Farmers fill a drone's spray tank from a can, often with lumps and straw in the mix. A strainer in the filler neck must catch these before they reach the pump.

Measured from the neck's flat top face:
- The neck's bore is 78 mm, and its top face reaches out to 101 mm.
- The lid's gasket presses on that face from 87 mm diameter outward, and must not touch the strainer.
- Under the closed lid there are 3.5 mm of height above the face, except in the middle: there the breather's boss, 17 mm across, hangs down to 1.5 mm below the face.
- Below it, 80 mm are free.

It should:
- hold back anything thicker than 1.5 mm;
- pass 15 L/min of water when full, without air gulping back through it;
- lift out by hand for rinsing, and drop back in without tools;
- stand pesticides and fertiliser.

Yearly need: 30,000.

It has to drop in and lift out, so it is a basket that hangs by its rim. PP stands the chemicals, and an injection mould forms all the slots in one shot.

The rim is 86 mm across and 1.4 mm thick. It rests on the neck's face, inside the gasket's 87 mm and under the lid. The basket tapers from 75 to 66 mm, which draws from the mould and leaves room in the 78 mm bore. It is 42 mm deep.

Its floor has 42 slots, 1.2 mm wide: 30 in an outer ring and 12 in an inner one. Together they open 622 mm². With about 40 mm of water above them the flow is 0.6 x 622 mm² x 0.89 m/s, about 20 L/min.

The air that this pushes out needs its own way. Eight slots of 1.2 x 8 mm lie where rim and basket meet, over the gap to the neck's bore. They are as narrow as the others, so no lump passes there.

The part in CadQuery (millimetres):

```python
"""Strainer."""

import cadquery as cq

STRAINER_D, STRAINER_RIM, STRAINER_DEPTH, STRAINER_WALL = (75, 66), 86, 42, 1.4

(top, low), w = (d / 2 for d in STRAINER_D), STRAINER_WALL

# the rim rests on the filler neck
rim = [(top - w, w), (STRAINER_RIM / 2, w), (STRAINER_RIM / 2, 0), (STRAINER_RIM / 2 - 1.4, 0), (STRAINER_RIM / 2 - 1.7, 0.3), (top + 1, 0.3), (top + 0.9, -2)]
basket = [(top, -3), (low, -STRAINER_DEPTH), (0, -STRAINER_DEPTH), (0, w - STRAINER_DEPTH), (low - w, w - STRAINER_DEPTH)]
strainer = cq.Workplane("XZ").polyline(rim + basket).close().revolve(360, (0, 0), (0, 1))

slots = (
    cq.Workplane("XY")
    .workplane(offset=-STRAINER_DEPTH)
    .polarArray(low * 0.68, 0, 360, 30)
    .rect(low * 0.42, 1.2)
    .polarArray(low * 0.28, 0, 360, 12)
    .rect(low * 0.26, 1.2)
    .extrude(w)
)

# the air leaves through the rim while the basket is full
vents = (
    cq.Workplane("XY")
    .polarArray(top + 0.7, 22.5, 360, 8)
    .rect(1.2, 8)
    .extrude(3, both=True)
)

result = strainer.cut(slots).cut(vents)
```
